The planting beak of a transplanter hangs to one side of its swinging arm. Two joints carry that overhang, and this part is the bearing housing of each.

- It is welded into a 10 mm steel plate. Measured from the part's outer end, the plate lies from 1.7 to 11.7 mm.
- It holds two sealed 6804 bearings, 32 mm outside and 7 mm wide, flush with its ends. A spacer tube of 24 mm outside diameter runs between them.
- The joint must carry a tilting moment of about 50 N m with no more than 1.2 kN on either bearing. Its length may not exceed 75 mm.
- It swings up to 75 times a minute, in dust and mud.
- 600 a year.

The moment sets the length. At 66 mm the bearings' middles stand 59 mm apart, and 50 N m becomes 850 N on each. That leaves room for the direct load within 1.2 kN.

The body is S235, which welds well to the plate, turned to 38 mm outside. Each end has a seat of 31.98 mm, 7 mm deep, for a press fit. Between the seats the bore is 28 mm. That gives each outer ring a 2 mm shoulder and clears the 24 mm spacer by 2 mm all round.

The wall over a seat is only 3 mm, and the plate's weld lies right round the outer one. Welding would pull a finished seat out of round. So the part is turned in two chuckings, and both seats are bored after welding, which also puts them on one axis.

CAD program (build123d, mm):

```python
"""Link boss."""

from itertools import accumulate
from build123d import *

TIGHT = 0.02
BEARINGS = {6002: (15, 32, 9), 6004: (20, 42, 12), 6204: (20, 47, 14), 6205: (25, 52, 15), 6804: (20, 32, 7)}
LINK_BOSS = (38, 66)


def turned(steps, bores=(), z=0, edge=0.5):
    """Revolves steps (diameter, length) about z, with bores (diameter, length); the ends are chamfered."""
    def line(steps, way):
        ends = list(accumulate((length for _, length in steps), initial=z))
        points = [(d / 2, h) for (d, _), a, b in zip(steps, ends, ends[1:]) for h in (a, b)]
        (r0, a), (r1, b) = points[0], points[-1]
        return [(r0 - way * edge, a), (r0, a + edge), *points[1:-1], (r1, b - edge), (r1 - way * edge, b)] if edge else points
    outer = line(steps, 1)
    inner = line(bores, -1) if bores else [(0, z), (0, outer[-1][1])]
    spun(Face(Wire.make_polygon(outer + inner[::-1])))


def spun(section, mode=Mode.ADD):
    """Revolves a section (radius, height) about z."""
    revolve(Plane.XZ * section, Axis.Z, mode=mode)


(d, length), (_, seat, wide) = LINK_BOSS, BEARINGS[6804]
with BuildPart() as p:
    turned([(d, length)], [(seat - TIGHT, wide), (28, length - 2 * wide), (seat - TIGHT, wide)])

result = p.part
```
